We need the goggle visor for a toy robot's head: dark, it hides the lamps; lit, it lets cyan light through. Measure from the head's middle and its vertical seam.

- **Window in the 1.5 mm face:** two circles 23.8 mm across, centred 13.2 mm to either side and 0.6 mm down. A bridge joins them, with edges 6.9 mm up and 8.1 mm down at the middle.
- **Head skin, to be continued flush:** 24 mm ahead and 28.2 mm to each side, a superellipse of exponent 2.7. Quarter-ellipses 17 mm high close it, 25 mm down and 23.6 mm up.
- **Behind:** a 4.3 mm post at the centre, 0.6 mm down, ends 21.1 mm ahead of the seam. Reflector rims reach 11.6 mm ahead. Bosses leave room from 12.9 mm down to 11.9 mm up.

It goes in from behind, must not push out or in, and has to survive falls from a table. 100,000 a year.

The visor must pass light, hide what is behind it and take knocks, so I mould it in smoked polycarbonate.

Its outline follows the window with 0.1 mm of play all round. The edges have 1 degree of draft and narrow toward the front, so it slides in from behind. The outer face continues the head's skin.

A tab about 14 mm wide and 22 mm high spreads behind the face above and below the bridge, and stops the visor from coming out forwards. The tab is 1.2 mm thick. The lens fills the face's wall and goes on as deep as the tab, 2.8 mm in all, so at the middle its back lies 21.2 mm ahead of the seam. The post ends 0.1 mm short of that and holds it without screws or cement on a clear part.

The ends stop 12 mm ahead of the seam, 0.4 mm clear of the reflector rims. The gate goes on the rear face of one end, where the head hides it.

CAD program (CadQuery, mm):

```python
"""Visor."""

import math
import cadquery as cq


def slope(degrees):
    return math.tan(math.radians(degrees))


WALL = 1.5
DRAFT = 1.0
HEAD_ROWS = [(-25, 27.8, 23.5, 2.7), (0, 28.2, 24, 2.7), (23.6, 27.8, 23.5, 2.7)]  # z, half width, front, n
HEAD_DOME = 17  # depth of the dome at either end
EYE_X, EYE_Z, EYE_R = 13.2, -0.6, 11.8
VISOR_BRIDGE, VISOR_Y = (-8, 6.8), 12  # lower and upper edge between the eyes; its ends, ahead of the seam
VISOR_TAB, VISOR_TAB_T = (-7, 7, -11.6, 10.6, 1.5), 1.3  # behind the face


def section(base, lean, z, half, high, n):
    """Half a section at z, half wide to each side at the seam and high ahead of it. n: 2 an ellipse, 3 full, 6 nearly square."""
    high -= base
    lean = min(lean * high, 0.6 * half)
    turns = [k * math.pi / 200 for k in range(201)]
    rise = [math.sin(t) ** (2 / n) if 0 < k < 200 else 0 for k, t in enumerate(turns)]
    fine = [((half - lean * r) * math.copysign(abs(math.cos(t)) ** (2 / n), math.cos(t)), -(base + high * r)) for t, r in zip(turns, rise)]
    run = [0]
    for a, b in zip(fine, fine[1:]):
        run.append(run[-1] + math.dist(a, b))
    points, i = [fine[0]], 0
    for k in range(1, 12):
        s = run[-1] * k / 12
        while run[i + 1] <= s:
            i += 1
        points.append(tuple(a + (b - a) * (s - run[i]) / (run[i + 1] - run[i]) for a, b in zip(fine[i], fine[i + 1])))
    points.append(fine[-1])
    speed = run[-1] / 12 / math.hypot(lean, high)
    ways = [(-lean * speed, -way * high * speed) for way in (1, -1)]
    return (
        cq.Workplane("XY", origin=(0, 0, z))
        .spline(points, tangents=ways, parameters=list(range(13)), scale=False)
        .close()
        .val()
    )


def closed_end(row, depth):
    """Rows that close an end over depth, as a dome."""
    z, half, high, n = row
    shares = (0.12, 0.2, 0.3, 0.4, 0.5, 0.6, 0.7, 0.8, 0.87, 0.93, 0.97, 0.99, 1)
    return [(z + depth * (1 - math.sqrt(1 - f * f)), half * f, high * f, n) for f in shares]


def even(rows, count=20):
    """Rows at even steps, on curves that pass through the given ones and never overshoot them."""
    steps = [math.hypot(b[0] - a[0], max(abs(v - u) for u, v in zip(a[1:3], b[1:3]))) for a, b in zip(rows, rows[1:])]
    rates = [[(v - u) / h for u, v in zip(a, b)] for a, b, h in zip(rows, rows[1:], steps)]
    slopes = [rates[0], *([2 * p * q / (p + q) if p * q > 0 else 0 for p, q in zip(a, b)] for a, b in zip(rates, rates[1:])), rates[-1]]
    out = []
    for i in range(count):
        s, k = i * sum(steps) / (count - 1), 0
        while k < len(steps) - 1 and s > steps[k]:
            s, k = s - steps[k], k + 1
        t, h = s / steps[k], steps[k]
        out.append([(1 + 2 * t) * (1 - t) ** 2 * a + t * (1 - t) ** 2 * h * p + t * t * (3 - 2 * t) * b + t * t * (t - 1) * h * q
            for a, b, p, q in zip(rows[k], rows[k + 1], slopes[k], slopes[k + 1])])
    return out


def around(rows):
    return [(rows[max(k - 1, 0)], rows[min(k + 1, len(rows) - 1)]) for k in range(len(rows))]


def laid(rows, wall=0.0):
    """The rows, one wall further in, with their ends closed and at even steps."""
    rows = [(r[0], *(r[i] - wall * math.hypot(1, (b[i] - a[i]) / (b[0] - a[0])) for i in (1, 2)), r[3])
        for r, (a, b) in zip(rows, around(rows))]
    for way in (1, -1):
        first, *rest = rows[::way]
        first = (first[0] + way * wall, *first[1:])
        rows = (closed_end(first, way * (HEAD_DOME - wall)) + rest)[::way]
    return even(rows)


def head_body(wall=0.0):
    """The front half of the head, lofted through its rows. With wall: the room inside it."""
    rows = laid(HEAD_ROWS, wall)
    steep = [min(math.hypot(1, (b[1] - a[1]) / (b[0] - a[0])), 4) for a, b in around(rows)]
    sections = [section(-bool(wall), slope(2) * s, *r) for r, s in zip(rows, steep)]
    return cq.Workplane(obj=cq.Solid.makeLoft(sections))


def goggles_outline(grow, depth):
    """Two eye circles and the arcs of the bridge that touch them."""
    r = EYE_R + grow
    middle, touch = [], []
    for way, edge in zip((-1, 1), VISOR_BRIDGE):
        gap = abs(edge - EYE_Z) + grow
        hollow_r = (EYE_X**2 + gap**2 - r**2) / (2 * (r - gap))
        share = r / (r + hollow_r)
        middle.append((0, EYE_Z + way * gap))
        touch.append((EYE_X * (1 - share), EYE_Z + way * (gap + hollow_r) * share))
    (x0, z0), (x1, z1) = touch
    return (
        cq.Workplane("XZ", origin=(0, -depth, 0))
        .moveTo(-x0, z0)
        .threePointArc(middle[0], (x0, z0))
        .threePointArc((EYE_X + r, EYE_Z), (x1, z1))
        .threePointArc(middle[1], (-x1, z1))
        .threePointArc((-EYE_X - r, EYE_Z), (-x0, z0))
        .close()
        .val()
    )


def goggles(grow, start):
    """Their outline, drawn through the face from start on."""
    outlines = [goggles_outline(grow + (VISOR_Y + 8 - depth) * slope(DRAFT), depth) for depth in (start, 29)]
    return cq.Workplane(obj=cq.Solid.makeLoft(outlines, True))


room = head_body(WALL)

u0, u1, v0, v1, corner_r = VISOR_TAB
tab_outline = cq.Sketch().rect(u1 - u0, v1 - v0).vertices().fillet(corner_r)
tab = (
    cq.Workplane("XZ", origin=((u0 + u1) / 2, -14, (v0 + v1) / 2))
    .placeSketch(tab_outline)
    .extrude(30 - 14, taper=DRAFT)
    .intersect(room.translate((0, 0.08, 0)))
)

visor = (
    head_body()
    .intersect(goggles(0, VISOR_Y))
    .union(tab)
    .cut(room.translate((0, VISOR_TAB_T, 0)))
)

result = visor
```
